A drive tray's lever turns on this pin. Heights are from the underside of the tray's steel channel. The lower flange fills 0 to 0.8 mm and has a 2.0 hole; the upper fills 14.2 to 15 and has a 2.6 hole. The lever's hub between them is 13 high with a 2.7 bore, and a coil spring of 3.0 bore sits inside it.

Plugging the drive loads the pin with about 75 N, spread over both flanges. The lever must stay free after assembly and for 500 swaps. The bay leaves 1.0 above and below the channel. The pin goes in from above, is never removed, and has to find its way through hub and spring. 300,000 a year.

Permanent and headed at both ends, this is a shoulder rivet, cold-headed from stainless 304 wire, which is ductile enough to set and does not rust in the hub.

The 2.5 shank runs through the upper flange and the hub. It steps down to a 1.9 tail at the lower flange, so the shoulder stands on that flange. When the tail is spun over, the force goes through the shoulder and the flanges stay 13.4 apart, leaving the 13 high hub free. The shoulder is chamfered to lead it through hub and spring.

Half the load on the tail gives 38 / 2.8 = 14 MPa in shear. The head is 4 wide and 0.6 high, and the set tail 3 wide and 0.5 high, both inside the 1.0 that the bay leaves. The head has a shallow cross recess.

The model, in OpenSCAD:

```openscad
// Pivot pin.

$fn = 96;

FIT = 0.1;
SHEET = 0.8;
HEIGHT = 15;
PIN_HEAD_D = 4;
PIN_HEAD_H = 0.6;
CROSS_L = 1.6;
CROSS_W = 0.4;
CROSS_DEPTH = 0.2;
PIN_D = 2.5;
PIN_TAIL_D = 1.9;
PIN_SET_D = 3;
PIN_SET_H = 0.5;
FILLET = 0.3;
eps = 0.01;

// Quarter circle of points, counterclockwise from angle start
function quarter_arc(center, r, start) =
    let (steps = $fn / 4)
    [for (i = [0:steps]) let (a = start + 90 * i / steps) center + r * [cos(a), sin(a)]];

PIN_TOP = concat(
    [
        [PIN_TAIL_D / 2, SHEET],
        [PIN_D / 2 - FIT, SHEET],
        [PIN_D / 2, SHEET + 0.3],
        [PIN_D / 2, HEIGHT],
        [PIN_HEAD_D / 2, HEIGHT]
    ],
    quarter_arc([PIN_HEAD_D / 2 - FILLET, HEIGHT + PIN_HEAD_H - FILLET], FILLET, 0),
    [[0, HEIGHT + PIN_HEAD_H]]
);

module cross_recess(z, length, width, depth) {
    translate([0, 0, z - depth])
        linear_extrude(depth + eps) {
            square([length, width], center = true);
            square([width, length], center = true);
        }
}

tail = concat(
    [[0, -PIN_SET_H]],
    quarter_arc([PIN_SET_D / 2 - FILLET, -PIN_SET_H + FILLET], FILLET, -90),
    [[PIN_SET_D / 2, 0], [PIN_TAIL_D / 2, 0]]
);

module pin() {
    difference() {
        rotate_extrude()
            polygon(concat(tail, PIN_TOP));
        cross_recess(HEIGHT + PIN_HEAD_H, CROSS_L, CROSS_W, CROSS_DEPTH);
    }
}

pin();
```
